The body of a small robot gripper carries its servo and jaws, and comes off the robot as one unit. The datum is the robot's tool face: z forward, x up, y across.

- Adapter: 26 mm bore, front face at z = 10. Two M4 screws come in radially at z = 5, from 135° and 225°, and end 6.5 mm from the axis.
- Servo: x −19.5 to 17, y ±10, z 12 to 34.7. The case's corner at (17, −10) is rounded to 4.2 mm. Its 13 mm motor, at x = 10, z = 23.5, stands out to y = 24. Two M2.5 threads in its back at (1, ±7.5). Leads leave downward.
- Jaw guide: 41 × 60 mm, on z = 35. M3 screws at (0, ±15) and (0, ±25); 3 mm dowels at (9, −24) and (−9, 24).
- Electronics pod underneath, at x = −20.5: two M3 studs, 6 mm long, at y = ±22, z = 27.
- Load: 5 N at z = 193. 4,000 a year.

Pilot, pocket and dowels must agree with one another, and a casting would still need them machined. So I mill the body from a 6061-T6 block, turn the pilot and anodise the whole black.

The block is 41 × 60 mm, flush with the jaw guide, and 25 mm deep. The servo's pocket is open to the front, where the servo goes in, and underneath, where its leads leave. A side bay makes room for the motor. There is 0.3 mm of air beside the servo's case, and the deep corners have a 4.2 mm radius for a stout cutter. The thinnest side wall is 2.5 mm.

A pilot 25.95 mm across and 9 mm long plugs into the adapter and carries the load's small moment. It has two radial M4 threads. The servo's screws go in from the pilot's end, sunk so that 3 mm of metal stays under their heads.

The front has four M3 threads and two holes for pressed dowels. Two more M3 threads underneath take the pod.

The part in OpenSCAD (millimetres):

```openscad
// Gripper body.

$fn = 96;

EPS = 0.01;
PILOT = 0.025;
LEAD = 0.5;  // lead-in chamfer
PITCH = [[2, 0.4], [2.5, 0.45], [3, 0.5], [4, 0.7], [6, 1], [8, 1.25]];
TAP_DRILL = [[2, 1.6], [2.5, 2.05], [3, 2.5], [4, 3.3], [6, 5], [8, 6.8]];
CLEARANCE = [[2, 2.4], [2.5, 2.9], [3, 3.4], [4, 4.5], [6, 6.6], [8, 8.5]];
COUNTERBORE = [[2, 4.2], [2.5, 4.9], [3, 6], [4, 7.5], [6, 11], [8, 14]];
RUN_OUT = 2;  // pitches of core hole under a thread
DOWEL_D = 3;  // locate the jaw guide
DOWEL_L = 8;
POST_THREAD = 7;
ADAPTER_T = 10;
BODY_H = 41;
BODY_W = 60;
BODY_FRONT = 35;
BODY_CORNER = 2;
BODY_PILOT_R = 13;  // the whole gripper plugs into the adapter
BODY_PILOT = 9;
LOCK_ANGLES = [135, 225];
LOCK_Z = 5;
LOCK_THREAD = 7.5;
GUIDE_SCREWS = [for (y = [-25, -15, 15, 25]) [0, y]];
GUIDE_DOWELS = [[9, -24], [-9, 24]];
SERVO_TOP = 17;
SERVO_W = 20;
SERVO_BACK = 12;
SERVO_SCREWS = [[1, -7.5], [1, 7.5]];
SERVO_SEAT = 9;
SERVO_CORNER = 4.2;
WORM_X = 10;
MOTOR_D = 13;
MOTOR_END = 24;
POD_SCREWS = [[-22, 27], [22, 27]];  // the pod's x and y are the gripper's y and z

POCKET_SIDE = SERVO_W / 2 + 0.3;
POCKET_TOP = SERVO_TOP + 0.3;
MOTOR_BAY = [WORM_X - MOTOR_D / 2 - 0.3, MOTOR_END + 3.5];
POCKET_INNER_CORNER = 1;


// Holes go down from the origin.
module drilled(d, depth) {
    translate([0, 0, -depth])
        cylinder(d = d, h = depth + EPS);
}

module tapped(d, depth) {
    drilled(d, depth);
    drilled(lookup(d, TAP_DRILL), depth + RUN_OUT * lookup(d, PITCH));
}

module sunk(d, sink, depth) {
    drilled(lookup(d, COUNTERBORE), sink);
    drilled(lookup(d, CLEARANCE), depth);
}

module from_above(spots, z) {
    for (p = spots)
        translate([p[0], p[1], z])
            children();
}

module from_below(spots, z) {
    for (p = spots)
        translate([p[0], p[1], z])
            rotate([180, 0, 0])
                children();
}

module lock_places(r) {
    for (angle = LOCK_ANGLES)
        rotate([0, 0, angle])
            translate([r, 0, LOCK_Z])
                rotate([0, 90, 0])
                    children();
}

module pod_posts() {
    for (p = POD_SCREWS)
        translate([-BODY_H / 2, p[0], p[1]])
            rotate([0, -90, 0])
                children();
}

module block() {
    translate([0, 0, ADAPTER_T])
        linear_extrude(BODY_FRONT - ADAPTER_T)
            offset(r = BODY_CORNER)
                square([BODY_H - 2 * BODY_CORNER, BODY_W - 2 * BODY_CORNER], center = true);
}

module pilot() {
    r = BODY_PILOT_R - PILOT;
    bottom = ADAPTER_T - BODY_PILOT;
    rotate_extrude()
        polygon([
            [0, bottom],
            [r - LEAD, bottom],
            [r, bottom + LEAD],
            [r, ADAPTER_T + EPS],
            [0, ADAPTER_T + EPS]
        ]);
}

module servo_pocket() {
    translate([0, 0, SERVO_BACK])
        linear_extrude(BODY_FRONT)
            offset(r = -POCKET_INNER_CORNER) offset(delta = POCKET_INNER_CORNER)
                offset(r = SERVO_CORNER) offset(delta = -SERVO_CORNER)
                    polygon([
                        [-BODY_H, -POCKET_SIDE],
                        [POCKET_TOP, -POCKET_SIDE],
                        [POCKET_TOP, MOTOR_BAY[1]],
                        MOTOR_BAY,
                        [MOTOR_BAY[0], POCKET_SIDE],
                        [-BODY_H, POCKET_SIDE]
                    ]);
}


difference() {
    union() {
        block();
        pilot();
    }
    servo_pocket();
    lock_places(BODY_PILOT_R)
        tapped(4, LOCK_THREAD);
    from_below(SERVO_SCREWS, 0)
        sunk(2.5, SERVO_SEAT, SERVO_BACK + EPS);
    from_above(GUIDE_DOWELS, BODY_FRONT) {
        drilled(DOWEL_D, DOWEL_L / 2);
        drilled(DOWEL_D - 0.2, DOWEL_L / 2 + 1);
    }
    from_above(GUIDE_SCREWS, BODY_FRONT)
        tapped(3, POST_THREAD);
    pod_posts()
        tapped(3, POST_THREAD);
}
```
